- The left wall of a kitchen base cabinet. It carries the worktop, a door, a drawer and a shelf.
- Datum: y = 0 at the worktop's front, z = 0 at the wall's foot. All fittings are on the inner face.
- Floor and worktop are 714 mm apart and 430 deep, bored 12 mm deep for 8 × 30 dowels at y = 64, 208 and 352.
- The finished front is at y = 7, including 2 mm edging.
- A 4 mm back at y = 419.6 to 423.6 reaches 4.5 mm into the wall.
- Hinge plate screws: y = 66; z = 67, 99, 512 and 544.
- Drawer slide screws: z = 663; y = 69, 197 and 325.
- Two rails on 8 × 30 dowels: y = 46 and 78; z = 609.5 and 705.
- Shelf on 5 mm pins, 7.5 mm deep: y = 69 and 357; z = 302, adjustable by 32 each way.
- Load about 700 N downwards. Damp air. 400 a year.

Load hardly matters here: 700 N on 421 × 18 mm is 0.09 N/mm². The thickness comes from the joints. An 8 mm dowel in the end of an 18 mm board leaves 5 mm on each side, and a 12 mm hole in the face leaves 6 behind it. So this is 18 mm veneered MDF, varnished.

The router cuts the outline and everything on the inner face in one set-up: 2.5 mm screw pilots 15 deep, rail dowel holes, three rows of shelf pin holes 8 deep, and the groove for the back. That groove is 4.4 wide, 5 deep and runs the full height, because floor and worktop cover its ends.

The end holes are drilled afterwards on a boring jig, 20 deep. With 12 mm in the neighbour that gives a 30 mm dowel 2 mm of room for glue. The front is cut 2 mm short for its edging.

The model, in OpenSCAD:

```openscad
// Base left side.

$fn = 96;

BASE_D = 430;
BASE_Z = 150;
WORKTOP_Z = 900;
T = 18;  // oak-veneered board, its MDF moisture resistant; core and face veneers are drawn as one
BAND = 2;
PANEL = 4;
SIDE_Y = 7;
FRONT_Y = 10;
GAP = 3;
BUMPER_H = 4;
GROOVE_DEEP = 5;
BACK_LIP = 6;
FIT = 0.4;
GROOVE_W = PANEL + FIT;
BASE_H = WORKTOP_Z - BASE_Z - 2 * T;
REAR_Y = FRONT_Y + T;  // inner face of doors and fronts
DIVIDER_Y = REAR_Y + BUMPER_H;
BLACK_H = 100;
BLACK_Z = BASE_H - GAP - BLACK_H;
LOWER_DOOR_H = BLACK_Z - 2 * GAP;
DOWEL = [8, 30];
DOWEL_IN = 12;  // depth of a dowel's hole in a board's face
BASE_DOWELS = [64, 208, 352];
PILOT_D = 2.5;
PILOT_DEEP = 15;
PITCH = 32;
ROW = 37;
ROW_Y = DIVIDER_Y + ROW;
RAIL_DOWELS = [14, 46];
RAIL_Z = BLACK_Z - GAP / 2;
TOP_RAIL_Z = BASE_H - T / 2;
PIN_D = 5;
PIN_L = 16;
PIN_Z = 302;
PIN_YS = [ROW_Y, ROW_Y + 9 * PITCH];
LOWER_HINGES = [80, LOWER_DOOR_H - 80];
PLATE_Y = ROW + 1;
CHANNEL_YS = [for (i = [0:2]) ROW_Y + 4 * PITCH * i];
SLIDE_UP = 38;
BOX_UP = 14;
SHALLOW_SLIDE_Z = BLACK_Z + BOX_UP + SLIDE_UP;
eps = 0.01;

end_depth = DOWEL[1] - DOWEL_IN + 2;
back_y = BASE_D - BACK_LIP - GROOVE_W;

// [y, z] positions on the inside face
hinges = [for (z = LOWER_HINGES, s = [-1, 1]) [REAR_Y + PLATE_Y, GAP + z + s * PITCH / 2]];
slides = [for (y = CHANNEL_YS) [y, SHALLOW_SLIDE_Z]];
rails = [for (z = [RAIL_Z, TOP_RAIL_Z], y = RAIL_DOWELS) [DIVIDER_Y + y, z]];
shelf = [for (y = PIN_YS, i = [-1, 0, 1]) [y, PIN_Z + i * PITCH]];

module board() {
    translate([-T / 2, SIDE_Y + BAND, 0])
        cube([T, BASE_D - SIDE_Y - BAND, BASE_H]);
}

module end_dowels() {
    for (y = BASE_DOWELS, z = [-eps, BASE_H - end_depth])
        translate([0, y, z])
            cylinder(d = DOWEL[0], h = end_depth + eps);
}

module groove() {
    translate([T / 2 - GROOVE_DEEP, back_y, -eps])
        cube([2 * GROOVE_DEEP, GROOVE_W, BASE_H + 2 * eps]);
}

module inside_holes(points, d, deep) {
    for (p = points)
        translate([T / 2 - deep, p[0], p[1]])
            rotate([0, 90, 0])
                cylinder(d = d, h = deep + eps);
}

difference() {
    board();
    end_dowels();
    groove();
    inside_holes(concat(hinges, slides), PILOT_D, PILOT_DEEP);
    inside_holes(rails, DOWEL[0], DOWEL_IN);
    inside_holes(shelf, PIN_D, PIN_L / 2);
}
```
